- Carries a small servo motor in a robot arm and lets its belt be tensioned; used at three joints.
- Motor: 40 mm square, up to 0.8 kg; pilot 30 × 2.5; two M4 clearance holes diagonally opposite on a 46 circle, screwed from behind. Its sockets face a different way at each joint, in steps of 90°.
- Casting: two bosses with M3 threads, 52 apart on a line through the motor's axis and square to the belt. The narrowest well is 66 long on that line.
- Tensioning travel: 1.5 each way, along the belt.
- Belt pull about 52 N at peak, plus tension.
- 900 a year.

The plate is flat, so it is laser cut, and at 900 a year one pattern for all three joints keeps it cheap. It is 4 mm mild steel, zinc plated: thick enough for nearly six turns of M4 thread, so the motor needs no nuts that nobody could reach.

The body is 42 square, just over the motor's frame, with a 30.2 hole for the pilot. It has four M4 threads although the motor uses two. The motor can therefore be turned by 90° to point its sockets at the wires.

Two ears, 11.5 wide, reach out to the bosses and make the plate 63.5 long, within the 66 well. Their slots are 3.4 wide and let the plate move 1.5 each way along the belt. The M3 screws, on washers, clamp it once the belt is tight. The bosses lie in line with the motor's axis, so belt pull doesn't twist the plate in its slots.

The model, in build123d:

```python
"""Small motor plate."""

import math
from collections import namedtuple
from build123d import *

def polar(radius, angle, centre=(0, 0)):
    return centre[0] + radius * math.cos(math.radians(angle)), centre[1] + radius * math.sin(math.radians(angle))


CLEAR = {2.5: 2.9, 3: 3.4, 4: 4.5, 5: 5.5, 6: 6.6, 8: 9}
Motor = namedtuple("Motor", "frame length flange_t corner pilot circle count thread shaft reach key key_l plate_t slots slot_thread")
MOTOR_150 = Motor(40, 104, 6, 53, 30, 46, 2, 4, 8, 25, 2, 16, 4, ((26, 0), (-26, 0)), 3)
MOTOR_50 = MOTOR_150._replace(length=78)
TENSION = 1.5  # travel of a motor plate each way


def ring(circle, count, start=0, centre=(0, 0)):
    return [polar(circle / 2, start + 360 * k / count, centre) for k in range(count)]


CENTRE = [(0, 0)]


def flat_piece(face, thickness, *holes):
    with BuildPart() as piece:
        with BuildSketch():
            add(face)
            for points, d in holes:
                with Locations(points):
                    Circle(d / 2, mode=Mode.SUBTRACT)
        extrude(amount=thickness)
    return piece.part


def motor_holes(motor):
    return (CENTRE, motor.pilot + 0.2), (ring(motor.circle, 4, 45), motor.thread)


motor = MOTOR_50
width = 42
height = 42
corner = 7

with BuildSketch() as face:
    RectangleRounded(width, height, corner)
    SlotCenterToCenter(2 * motor.slots[0][0], 11.5)
    with Locations(*motor.slots):
        SlotCenterToCenter(2 * TENSION, CLEAR[motor.slot_thread], rotation=90, mode=Mode.SUBTRACT)

result = flat_piece(face.sketch, motor.plate_t, *motor_holes(motor))
```
